Design the clamp that joins a crossbar to a rail on a hand-moved lifting frame. Both are 40 x 40 mm aluminium profiles with an 8 mm slot along the middle of each face; the crossbar lies on top of the rail at right angles. Hand knobs, 28 mm across with M6 x 14 studs, screw into nuts in the two upper slots, and each can pull with about 1.7 kN. When they are loosened, the joint must slide along the rail and the crossbar must slide through it; when tight, it must keep the two square. The panel's weight runs along the rails, so the joint sees little besides clamping and racking. It works outdoors in wet stone dust, and 4,000 are needed a year.

One piece has to hold two slots at different heights, so I bend a hat from sheet. Its wings lie on the rail under two knobs, and its hood lies on the crossbar under a third.

The walls stand 40.9 mm apart, which lets a 40 mm bar slide. They are 105 mm long, so the 0.9 mm of play allows only about 0.5° of skew. The hood's underside is 40 mm above the underside of the wings, so the knob presses it flat onto the bar instead of bending it.

The wing holes are 48 mm from the middle, leaving 11 mm between a knob and the wall. The hood's hole is 68 mm inward from the rail's slot. Beyond the rail the wings taper, as there is nothing under them to clamp.

At 4,000 a year, laser cutting and four brake bends in 2.66 mm S235 need no press tool. Powder coat keeps off the wet.

The model, in CadQuery:

```python
"""Saddle. A hat over the crossbar; its wings lie on the rail, whose slot runs along X through the origin."""

import cadquery as cq

PROFILE = 40
M6_CLEAR = 6.6
SADDLE_T, SADDLE_R, SADDLE_GAP = 2.66, 2.7, 40.9
SADDLE_OUT, SADDLE_IN, WING, WING_KNEE, WING_TIP = 20, 85, 65, 15, 31
WING_KNOB, HOOD_KNOB, WING_R = 48, 68, 4


def mirrored(half):
    """The corners of an outline that is symmetric about its second axis, from those of its right half."""
    return [*half, *[(-u, v) for u, v in reversed(half) if u]]


def saddle_section():
    """The corners of the hat's section, before its bends are rounded."""
    inside = SADDLE_GAP / 2
    outside = inside + SADDLE_T
    return mirrored([
        (inside, PROFILE),
        (inside, 0),
        (WING, 0),
        (WING, SADDLE_T),
        (outside, SADDLE_T),
        (outside, PROFILE + SADDLE_T),
    ])


plan = (
    cq.Workplane("XY")
    .polyline(mirrored([(WING, -SADDLE_OUT), (WING, WING_KNEE), (WING_TIP, SADDLE_IN)]))
    .close()
    .extrude(2 * PROFILE)
    .edges("|Z exc >Y")
    .fillet(WING_R)
)

knobs = (
    cq.Workplane("XY")
    .pushPoints([(-WING_KNOB, 0), (WING_KNOB, 0), (0, HOOD_KNOB)])
    .circle(M6_CLEAR / 2)
    .extrude(2 * PROFILE)
)

saddle = (
    cq.Workplane("XZ")
    .polyline(saddle_section())
    .close()
    .extrude(SADDLE_IN, both=True)
    # the inside of each bend, then its outside
    .edges("|Y exc (<Z or >Z or <X or >X)")
    .fillet(SADDLE_R)
    .edges("(|Y and (<Z or >Z)) exc (<X or >X)")
    .fillet(SADDLE_R + SADDLE_T)
    .intersect(plan)
    .cut(knobs)
)

result = saddle
```
